Eight thousand of these a year carry the brush sleeves of a panel-cleaning robot. A sleeve is 280 mm long with a 20 mm bore, and is glued on. A plastic plug enters each end by 10 mm, with a 20 mm shoulder against the end face. One plug drives the roller and both carry it.

The roller turns at about 340 rpm. If its partner runs free, it may see the pair's whole stalled torque of 0.2 N m. The plugs must pass that without relying on glue, and either plug must fit either end. The brush is pressed about 3 mm into its fibres along its length, so the core should stay straight. Surroundings are dry and dusty.

Any shape that drives the plugs can run the whole length, because both ends are alike. That makes this an extrusion in 6063, sawn to 280 mm, with no machining at the ends.

Outside it is a plain 20 mm tube for the sleeve. Inside, the 17.4 mm bore has two flats, 15.8 mm apart, and a plug with matching flats can't slip round. At 0.2 N m each flat takes about 0.2/(2 × 0.0036) = 28 N near its edge, which is little over 10 mm of engagement.

The wall is 1.3 mm at its thinnest and 2.1 mm at the flats. A tube puts the metal where it resists bending, and keeps the four rollers light.

The model, in FreeCAD:

```python
"""Roller core."""

import FreeCAD as App
import Part
from FreeCAD import Vector

BRUSH_X = (138, 418)
CORE_D = 20
CORE_BORE = 17.4
CORE_FLATS = 15.8


def core_section():
    """A tube with two flats inside, which the plugs drive."""
    bore = Part.Face(Part.Wire(Part.makeCircle(CORE_BORE / 2)))
    flats = Part.makePlane(CORE_FLATS, CORE_D, Vector(-CORE_FLATS / 2, -CORE_D / 2, 0))
    hollow = bore.common(flats)
    section = Part.Face(Part.Wire(Part.makeCircle(CORE_D / 2))).cut(hollow)
    return section.Faces[0]


core = core_section().extrude(Vector(0, 0, BRUSH_X[1] - BRUSH_X[0]))

result = core
Part.show(result)
```
